The mast of a wall-smoothing robot is held plumb by a sloping strut, and this is its long middle member. At the top it is welded to a sleeve, 34 mm across and 70 mm long, that lies crosswise. Measured from the sleeve's axis, a 40 mm square end plate that takes a cylinder's rod begins at 724 mm, and the strut's lower pivot is at 1,020 mm. The strut pulls with up to 1,300 N. When the mast is levelled, the lower pivot also drags sideways, parallel to the sleeve, with about 115 N. The strut passes through a 100 mm wide slot in a hood and gets splashed with mortar. 200 are needed each year.

The pull hardly matters; the sideways drag does. It bends the member as a long lever, with 115 × 1.0 = 115 N m just below the sleeve. A 40 mm square tube with 2 mm walls has a section modulus of about 3,400 mm³, so that is 34 MPa, plus 4.5 MPa from the pull. A solid bar of the same strength would be heavier, and a flat one would be weak in one direction.

The tube also matches the 40 mm end plate edge to edge, which makes a plain weld. It is S235, sawn to 724 mm. At the top a 34 mm cope is milled across it, so two walls saddle the sleeve and the other two run up beside it. That holds the sleeve square for welding and gives a long seam where the bending is greatest. Powder coat keeps off the wet mortar.

The part in CadQuery (millimetres):

```python
"""Strut tube. Its lower end, on the end plate, is z = 0; the sleeve's axis runs along y through the top end, at z = STRUT_TUBE_L."""

import cadquery as cq

THICK = 15.88
TUBE, TUBE_R = 40, 4.5
STRUT_L = 1020
STRUT_CYLINDER_L = 280
STRUT_WALL = 2
STRUT_TUBE_L = STRUT_L - STRUT_CYLINDER_L - THICK
SLEEVE_D = 34


def square_tube(wall, length):
    bore = (
        cq.Workplane("XY")
        .rect(TUBE - 2 * wall, TUBE - 2 * wall)
        .extrude(length)
        .edges("|Z")
        .fillet(TUBE_R - wall)
    )
    return cq.Workplane("XY").rect(TUBE, TUBE).extrude(length).edges("|Z").fillet(TUBE_R).cut(bore)


sleeve = (
    cq.Workplane("XZ", origin=(0, 0, STRUT_TUBE_L))
    .circle(SLEEVE_D / 2)
    .extrude(TUBE, both=True)
)
tube = square_tube(STRUT_WALL, STRUT_TUBE_L).cut(sleeve)  # coped to the sleeve

result = tube
```
